Between a robot's body and its turning head, a bearing housing must be hidden and kept dry: the robot is wiped down and stands in peroxide fog. This part turns with the head, 135° each way.

Heights from the underside of the head's mount, z = 0:

- The mount is a cylinder, 112 mm in diameter, that rises from z = 0. Under it is a flange 104 mm in diameter, down to z = -8.
- The head's shell begins at z = 33.
- A fixed collar stands on the body: an upstand 114 mm in diameter with its top at z = -4. At its foot, a shoulder slopes outward from z = -15 to z = -16 at 124 mm diameter.
- Water running down the outside must not get in, and nothing may rub.
- The outside should continue the collar's 124 mm.

One per robot, 150 a year.

The gap has to open downward, so the sleeve hangs over the upstand like a skirt. Its hem is at z = -13, which gives 9 mm of overlap and stays at least 2 mm above the shoulder. The skirt is 118 mm inside, 2 mm clear of the upstand all round.

Above, a 112.3 mm bore takes the mount with a 0.15 mm bond line. A ledge about 2 mm thick, 109 mm inside, meets the mount's underside. The sleeve is pushed up until it stops, so its height and both gaps need no gauge. The ledge clears the 104 mm flange, and the upstand's top by 2 mm.

The sleeve ends at z = 30, just under the head's shell, with a 1 mm chamfer outside. At 124 mm it is flush with the collar.

It carries no load. Printed in ABS, then filled and painted, it needs no tooling at 150 a year.

The model, in build123d:

```python
"""Neck sleeve. Pushed up to its ledge and bonded all round the head mount; its skirt hangs over the collar's upstand.
Here z = 0 lies 70 below the mount's underside."""

from build123d import *

BOND = 0.15
NECK_D = 124
NECK_SLEEVE, NECK_WALL = (987, 1030), 3  # the neck's sleeve turns with the head
TOP_Z = 930
SPINDLE_FLANGE = (104, 8)
FLANGE_Z = 62
MOUNT_D = 112
MOUNT_Z = FLANGE_Z + SPINDLE_FLANGE[1]


def turned(*profile):
    """A piece turned about z from its half section (diameter, z)."""
    with BuildPart() as piece:
        with BuildSketch(Plane.XZ):
            Polygon(*[(d / 2, z) for d, z in profile], align=None)
        revolve(axis=Axis.Z)
    return piece.part


(hem, top), bore, ledge, skirt = (z - TOP_Z for z in NECK_SLEEVE), MOUNT_D + 2 * BOND, MOUNT_D - 3, NECK_D - 2 * NECK_WALL

result = turned((skirt, hem), (NECK_D, hem), (NECK_D, top - 1), (NECK_D - 2, top), (bore + 1, top), (bore, top - 0.5), (bore, MOUNT_Z - BOND / 2), (ledge, MOUNT_Z - BOND / 2),
              (ledge, MOUNT_Z - 2), (skirt, MOUNT_Z - 2))
```
